- Turns a connecting rod's push and pull into the beat of a robot bird's left wing.
- Datum: shoulder axis, and the rear face of the front plate. u is outward, n up from the wing, y aft; mm.
- A fixed shaft, 9.96 diameter, runs between two plates 50 apart. Two flanged bushes, 10 x 12 x 9 with a 1 mm flange, carry the rocker on it.
- Rod: between y 30 and 36, on a 6 mm journal whose 7.02 mm shank is pressed in at u 37, n 3. Peak force 617 N, reversing at 5.5 Hz.
- Wing spar: 8 mm carbon tube, inner end at u 15.9, y 17.3, n 25. It points outward and 6° forward, and has a 3.2 mm cross hole 10 from its end.
- Wing load: 48 N, 350 out from the axis.
- The wing must come off for travel.
- It swings from 34° above level to 6° below. Five a year.

Rod and wing load meet here: 48 N at 350 mm is 16.8 N m about the shaft. Bores for shaft, rod pin and spar must keep their angles, so the rocker is milled from one block of 7075, then drilled, reamed and anodised.

The hub is 47.6 mm long and 15 mm across, with a bush pressed into each end. The rod pulls between the bushes, so neither is overhung. With both flanges on, 0.4 mm of end play remains between the plates.

The lever is a 5 mm bar from hub to pin boss. It is 25.7 mm deep along the shaft, which gives the pin a long press seat and stops 0.4 mm short of the rod. A 3 mm web ties hub and pin to the spar's holder.

The holder is 11 mm square. It takes 53 mm of the spar in an 8.04 mm socket with 1.5 mm walls. One M3 cross screw holds the spar, so the spar pulls out when it is removed.

The model, in CadQuery:

```python
"""Left rocker. x is u and z is n, from the shoulder axis; the rear face of the front plate lies at y = -105."""

from math import acos, atan2, cos, degrees, dist, radians, sin
import cadquery as cq

GLUE_PLAY = 0.1
RUN_PLAY = 0.04
CHAMFER = 0.3
LEAD_IN = 0.5
M3_CLOSE = 3.2
FLANGE_T = 1
NEEDLES = (6, 10, 6)
BUSH = (10, 12, 9, 18, FLANGE_T)
PIN_PRESS = 0.02
ROCKER_SEAT = BUSH[1] - PIN_PRESS
FRONT_Y = -105
MAIN_Y = -52
THICK = 3
MAIN_FRONT = MAIN_Y - THICK
LEVER = (37, 3)
WHEEL_Y = -63
WHEEL_T = 5
PIN_D = 7
PIN_COLLAR = (10, 0.8)
BOSS_R = 6
ROD_T = NEEDLES[2]
PIN_PLAY = 0.15
END_PLAY = 0.4
ROD_Y = WHEEL_Y - WHEEL_T - PIN_COLLAR[1] - PIN_PLAY
HUB_FRONT, HUB_REAR, ROCKER_HUB_R = FRONT_Y + FLANGE_T + END_PLAY / 2, MAIN_FRONT - FLANGE_T - END_PLAY / 2, 7.5
ROCKER_Y, ARM_REAR, ARM_W, WEB_Y, WEB_T, MILL_R = -101, ROD_Y - ROD_T - END_PLAY, 5, -89, 3, 4.5
ROCKER_TOP = [(52, 19.5, 3), (15, 19.5, 3)]
SPAR_N = 25
WRIST, SPAR_SWEEP = (352, -123), -6
SPAR_SLEEVE, SPAR_SCREW_AT = (8, 6 + GLUE_PLAY), 10  # the spar's tube: outside, bore; its cross hole from the inner end
SPAR_IN = 338
HOLDER_W = 11
HOLDER_L = 57
HOLDER_FLOOR = 4


def polar(origin, length, angle):
    return origin[0] + length * cos(radians(angle)), origin[1] + length * sin(radians(angle))


def bearing_to(a, b):
    return degrees(atan2(b[1] - a[1], b[0] - a[0]))


def ahead(at, y):
    """On an axis along the bird, z toward the beak."""
    return cq.Workplane("XZ", origin=(at[0], y, at[1]))


def laid(start, angle, n):
    """Lying in a wing or tail panel, z along the rod."""
    return cq.Plane(
        origin=(*start, n),
        xDir=(*polar((0, 0), 1, angle - 90), 0),
        normal=(*polar((0, 0), 1, angle), 0),
    )


SPAR_ROOT = polar(WRIST, -SPAR_IN, SPAR_SWEEP)
SPAR_AT = laid(SPAR_ROOT, SPAR_SWEEP, SPAR_N)
SPAR_SCREW = cq.Plane(
    origin=SPAR_AT.toWorldCoords((HOLDER_W / 2, 0, SPAR_SCREW_AT)),
    xDir=SPAR_AT.zDir,
    normal=SPAR_AT.xDir,
)


def belt_normal(a, b):
    """The outward angle of a belt's straight run from disc a to disc b (x, y, radius), listed anticlockwise."""
    return bearing_to(a, b) - degrees(acos((a[2] - b[2]) / dist(a[:2], b[:2])))


def run_at(disc, normal, n):
    """The x at height n of the straight run that touches the disc."""
    return disc[0] + (disc[2] - (n - disc[1]) * sin(radians(normal))) / cos(radians(normal))


def rocker_arm():
    """Hub and boss joined by a bar, with a cutter's radius in the inside corners."""
    length = ARM_REAR - ROCKER_Y
    return (
        ahead((0, 0), ARM_REAR)
        .circle(ROCKER_HUB_R)
        .extrude(length)
        .moveTo(LEVER[0] / 2, LEVER[1] / 2)
        .slot2D(dist((0, 0), LEVER) + ARM_W, ARM_W, bearing_to((0, 0), LEVER))
        .extrude(length)
        .moveTo(*LEVER)
        .circle(BOSS_R)
        .extrude(length)
        .edges("|Y")
        .filter(lambda edge: edge.Center().x < LEVER[0])
        .fillet(MILL_R)
    )


def rocker_web():
    """The web round hub and boss up to the holder, running out under it with a cutter's radius."""
    hub, boss, under = (0, 0, ROCKER_HUB_R), (*LEVER, BOSS_R), SPAR_N - HOLDER_W / 2
    down, up, back = belt_normal(hub, boss), belt_normal(boss, ROCKER_TOP[0]), belt_normal(ROCKER_TOP[1], hub)
    mill_n = under - MILL_R
    mill = (run_at((*LEVER, BOSS_R + MILL_R), up, mill_n), mill_n)
    return (
        ahead((0, 0), WEB_Y)
        .moveTo(run_at(hub, back, under), under)
        .lineTo(mill[0], under)
        .threePointArc(polar(mill, MILL_R, (90 + up + 180) / 2), polar(mill, MILL_R, up + 180))
        .lineTo(*polar(boss, BOSS_R, up))
        .threePointArc(polar(boss, BOSS_R, (up + down) / 2), polar(boss, BOSS_R, down))
        .lineTo(*polar(hub, ROCKER_HUB_R, down))
        .threePointArc(polar(hub, ROCKER_HUB_R, (down + back) / 2), polar(hub, ROCKER_HUB_R, back))
        .close()
        .extrude(WEB_T)
    )


# The rod pulls between the hub's two bushes. The spar plugs into the holder and is held by a cross screw
socket = SPAR_SLEEVE[0] + RUN_PLAY
spar = cq.Workplane(SPAR_AT)
holder = spar.workplane(offset=-HOLDER_FLOOR).rect(HOLDER_W, HOLDER_W).extrude(HOLDER_L)
mouth = spar.workplane(offset=HOLDER_L - HOLDER_FLOOR)

rocker = (
    ahead((0, 0), HUB_REAR)
    .circle(ROCKER_HUB_R)
    .extrude(HUB_REAR - HUB_FRONT)
    .union(rocker_arm())
    .union(rocker_web())
    .union(holder)
)
rocker = (
    rocker.copyWorkplane(mouth)
    .cskHole(socket, socket + 2 * LEAD_IN, 90, depth=HOLDER_L - HOLDER_FLOOR + LEAD_IN)
    .copyWorkplane(cq.Workplane(SPAR_SCREW))
    .hole(M3_CLOSE, HOLDER_W + 1)
    .copyWorkplane(ahead((0, 0), HUB_FRONT))
    .hole(ROCKER_SEAT)
    .faces("<Y or >Y")
    .edges(cq.selectors.RadiusNthSelector(0))
    .chamfer(CHAMFER)
    .copyWorkplane(ahead(LEVER, ROCKER_Y))
    .cskHole(PIN_D, PIN_D + 2 * CHAMFER, 90)
)

result = rocker
```
